- Carries three bristle tufts that sweep dirt from walls and corners toward a robot's suction mouth.
- Heights are from the floor, about the drive's upright axis.
- Drive: a 5.5 mm square shaft whose end is at 7.3, with a screw hole for a 2.2 mm screw from below. Its fixed bush, 12 mm across, ends at 13.5.
- Above it the robot's underside, at 10, has a round recess 32.5 mm wide with its roof at 15. From 5.7 mm outside the axis the underside rises at 32 degrees toward the robot's edge, so the recess is open on that side.
- Tufts: roots 3 mm wide and 3 mm high, to be held 120 degrees apart, starting 7.2 mm from the axis.
- 149 rpm, 0.048 N m, 0.2 N m when caught. Hair, grit and damp.
- The owner can replace it with a screwdriver. 300,000 a year.

Hair winding round the shaft is the main enemy here. The hub is therefore a dish, 30 mm across, whose rim rises to 10.5 mm, half a millimetre into the recess where the underside is level. Hair has to climb over that rim, or over the tufts that cross it, to reach the bush. The weak spot is the side toward the robot's edge: over some 140 degrees the rim stands free of the recess, with a gap of up to 4.5 mm above it, and only its height keeps hair out. Hair that gets in there is cleared with the hub off.

Unfilled PA6 is tough enough for knocks against sills, and one moulding does the whole job. An 11 mm boss with a square socket takes the torque, so the screw only holds the hub up. Its head is sunk into the underside, which lies 3.5 mm above the floor.

Three slots, 3.04 mm wide and open at the top, take the tuft roots, which are glued in. A block of plastic round each slot supports the root. All openings point up or down, so the mould needs no slide.

CAD program (FreeCAD, mm):

```python
"""Side brush hub."""

import math

import FreeCAD as App
import Part
from FreeCAD import Vector

FLOOR_WALL = 2.5
DRAFT, TALL_DRAFT = 1.0, 0.6
SMALL_CLEAR = 2.5
SMALL_SQUARE = 5.5
SIDE_DISH_Z = 15.0
SIDE_HUB_D = 30.0
SIDE_HUB_Z = 3.5


def polar(r, angle, at=(0, 0)):
    return at[0] + r * math.cos(math.radians(angle)), at[1] + r * math.sin(math.radians(angle))


def slope(height, draft=DRAFT):
    return height * math.tan(math.radians(draft))


def rect(length, width, z, r=0):
    """A rectangular wire about the Z axis, with corners of radius r."""
    x, y = length / 2 - r, width / 2 - r
    corners = [(x, y), (-x, y), (-x, -y), (x, -y)]
    if not r:
        points = [Vector(*p, z) for p in corners]
        return Part.makePolygon(points + points[:1])
    edges = []
    for k, corner in enumerate(corners):
        angle = 90 * k
        edges.append(Part.makeCircle(r, Vector(*corner, z), Vector(0, 0, 1), angle, angle + 90))
        start = Vector(*polar(r, angle + 90, corner), z)
        end = Vector(*polar(r, angle + 90, corners[(k + 1) % 4]), z)
        edges.append(Part.makeLine(start, end))
    return Part.Wire(edges)


def prism(at, length, width, z0, z1, draft=DRAFT, r=0, angle=0):
    """The rectangle at z0, narrowing toward z1; a negative draft widens it."""
    inset = slope(z1 - z0, draft)
    end = rect(length - 2 * inset, width - 2 * inset, z1, r - inset if r else 0)
    solid = Part.makeLoft([rect(length, width, z0, r), end], True, True)
    return solid.rotated(Vector(0, 0, 0), Vector(0, 0, 1), angle).translated(Vector(*at, 0))


def post(at, d, z0, z1, draft=DRAFT):
    """A round of diameter d at z0, narrowing toward z1; a negative draft widens it."""
    return Part.makeCone(d / 2, d / 2 - slope(z1 - z0, draft), z1 - z0, Vector(*at, z0))


def pin(at, d, z0, z1):
    return Part.makeCylinder(d / 2, z1 - z0, Vector(*at, z0))


def turned(*profile):
    """A profile of (r, z) revolved about the Z axis. A point in a list lies on an arc between its neighbours."""
    spots, edges = [*profile, profile[0]], []
    for k, spot in enumerate(spots[1:], 1):
        if isinstance(spots[k - 1], list):
            edges.append(Part.Arc(*[Vector(0, *p) for p in spots[k - 2:k + 1]]).toShape())
        elif not isinstance(spot, list):
            edges.append(Part.makeLine(Vector(0, *spots[k - 1]), Vector(0, *spot)))
    return Part.Face(Part.Wire(edges)).revolve(Vector(0, 0, 0), Vector(0, 0, 1), 360)


ORIGIN = (0.0, 0.0)

SIDE_BOX_Z = SIDE_DISH_Z + FLOOR_WALL

SMALL_BUSH = -4.0
SMALL_END = -10.2
TUFT_ANGLES, TUFT_W, TUFT_Z = (0, 120, 240), 3.0, SIDE_HUB_Z + 1.8


def tuft_slots():
    return [prism(polar(SIDE_HUB_D / 2, a), 16, TUFT_W + 0.04, TUFT_Z, SIDE_DISH_Z, -TALL_DRAFT, angle=a) for a in TUFT_ANGLES]


r, z, seat = SIDE_HUB_D / 2, SIDE_HUB_Z, SIDE_BOX_Z + SMALL_END
hub = turned((0, z), (r - 3, z), [r - 0.9, z + 1], (r - 0.1, z + 3), (r, z + 7), (r - 1.6, z + 7), (r - 1.7, z + 3.2), [r - 2.2, z + 2.2], (r - 3.2, TUFT_Z),
             (0, TUFT_Z))
hub = hub.multiFuse([
    post(ORIGIN, 11, TUFT_Z, SIDE_BOX_Z + SMALL_BUSH - 0.5),
    *[prism(polar(9.2, a), 9, TUFT_W + 3, z + 1.5, TUFT_Z + TUFT_W, angle=a) for a in TUFT_ANGLES],
]).removeSplitter()
hub = hub.cut([
    *tuft_slots(),
    prism(ORIGIN, SMALL_SQUARE, SMALL_SQUARE, seat, SIDE_DISH_Z, -TALL_DRAFT, r=0.6),
    pin(ORIGIN, SMALL_CLEAR, z, seat),
    pin(ORIGIN, 4.8, z, seat - 1.4),
]).removeSplitter()

result = hub
Part.show(result)
```
